Purpose: the mounting face for a magnet, pen holder or gripper, at the wrist of a light robot arm.

Datum: centre of the tool pattern, x forward.
- Tools fix from below with two M3 screws at x = -10 and 10.
- Tool and part together weigh 150 g.
- The plate sits between two upright side plates, each 4 mm thick, with inner faces 16 mm apart. Each has two slots, 9.2 mm long and 4.2 mm high, centred at x = -9.5 and 9.5. The side plates reach 3 mm below this plate's underside, so a tool's foot must fit between them.
- Nothing may stand out beyond the side plates' outer faces.
- A spacer crosses in front at x = 18.5; the arm's end swings behind x = -24.
- A cable socket hangs 7.7 mm above the plate, from x = -3 to 11.
- It must hold the side plates square to each other.
- Indoors. One a year.

The slots settle the thickness: 4 mm plywood fits their 4.2 mm height and leaves a film for glue. It is one laser-cut outline.

The body is 16 mm wide, so its long edges butt against both side plates and set them parallel. It is 36 mm long, which ends 0.5 mm short of the front spacer; the longer the edge, the better it keeps the wrist square.

Four tabs, 9 mm wide, go through the slots. Across them the part measures 23 mm, so each ends 0.5 mm inside the outer face and nothing stands out. Their corners are chamfered by 0.5 mm to find the slots.

The tool pulls with 0.15 × 9.81 = 1.5 N over a span of only 16 mm, so strength decides nothing. The two holes are 3.2 mm clearance holes: a worn thread in plywood would end the part, while a nut on top can be replaced. An M3 nut is 2.4 mm high, so the front one fits under the socket.

CAD program (OpenSCAD, mm):

```openscad
// Tool plate.

$fn = 96;

PLY = 4;
M3_HOLE = 3.2;
TOOL_HOLES = 20;
TOOL_TAB = 9;
TOOL_TAB_PITCH = 19;
TOOL_PLATE_LENGTH = 36;
SHIM = 1;
FORE_IN = PLY / 2 + SHIM;  // distances from the arm's middle plane: FORE for the forearm's plates, MAIN for the side plates outside them
FORE_OUT = FORE_IN + PLY;
MAIN_IN = FORE_OUT + SHIM;
MAIN_OUT = MAIN_IN + PLY;
TAB_CHAMFER = 0.5;

module holes(points, d) {
    for (p = points)
        translate(p) circle(d = d);
}

module chamfered_rectangle(x, y, c) {
    hull() {
        square([x - 2 * c, y], center = true);
        square([x, y - 2 * c], center = true);
    }
}

linear_extrude(PLY)
    difference() {
        union() {
            square([TOOL_PLATE_LENGTH, 2 * MAIN_IN], center = true);
            for (x = [-TOOL_TAB_PITCH / 2, TOOL_TAB_PITCH / 2])
                translate([x, 0])
                    chamfered_rectangle(TOOL_TAB, 2 * MAIN_OUT - 1, TAB_CHAMFER);
        }
        holes([[-TOOL_HOLES / 2, 0], [TOOL_HOLES / 2, 0]], M3_HOLE);  // the face that magnet, pen holder and gripper share
    }
```
